- End plate of a drone's tail cone. It carries the propulsion motor, which hangs inside the cone with its shaft pointing aft.
- Motor: foot 42 mm across, four M3 threads on a 25 mm circle at 45°, and a 9 mm hub that turns in the middle.
- Cone: round seat of 55.3 mm, 3 mm deep, with four screw bosses on a 49.2 mm circle, also at 45°. Between the bosses the seat has gaps 22 mm wide.
- Cooling air enters the cone in front, passes the motor and must leave here.
- Load: about 40 N of thrust and 1.1 N m of torque.
- The motor runs warm for 90 minutes at a time.
- One per aircraft, 300 a year.

Thrust, torque and heat all pass through this plate, so it is aluminium: 6061-T6, 2.5 mm thick, flat, cut by laser in one pass.

The disc is 55 mm across, to drop into the cone's seat. An 11 mm hole clears the turning hub, and two sets of four holes at 45° take the motor's screws and the cone's.

That leaves the quarters between the screws free for air. Four round bites in the rim, centred on a 70 mm circle and 28 mm across, reach in to a radius of 21 mm, just to the edge of the motor's foot. Together they open about 370 mm², over the gaps in the cone's seat.

The necks between them are still 21 mm wide. Each passes about 10 N from a motor screw to a cone screw 12 mm further out, and 121 N mm over 22 mm³ is only about 5.5 MPa.

The model, in FreeCAD:

```python
"""Firewall."""

import FreeCAD as App
import Part
from FreeCAD import Vector

TAPPING_CLEAR = 2.5
M3_CLEAR = 3.4
MOTOR_CIRCLE = 25
FIREWALL_D = 55
FIREWALL_T = 2.5
FIREWALL_CIRCLE = 49.2
VENT_D = 28
VENT_CIRCLE = 70


def holes_on_circle(circle, d, count=4, first=45):
    hole = Part.makeCylinder(d / 2, FIREWALL_T, Vector(circle / 2, 0, 0))
    return [hole.rotated(Vector(0, 0, 0), Vector(0, 0, 1), first + k * 360 / count) for k in range(count)]


holes = [Part.makeCylinder(11 / 2, FIREWALL_T)]
holes += holes_on_circle(MOTOR_CIRCLE, M3_CLEAR)
holes += holes_on_circle(FIREWALL_CIRCLE, TAPPING_CLEAR)
holes += holes_on_circle(VENT_CIRCLE, VENT_D, first=0)

result = Part.makeCylinder(FIREWALL_D / 2, FIREWALL_T).cut(holes).removeSplitter()
Part.show(result)
```
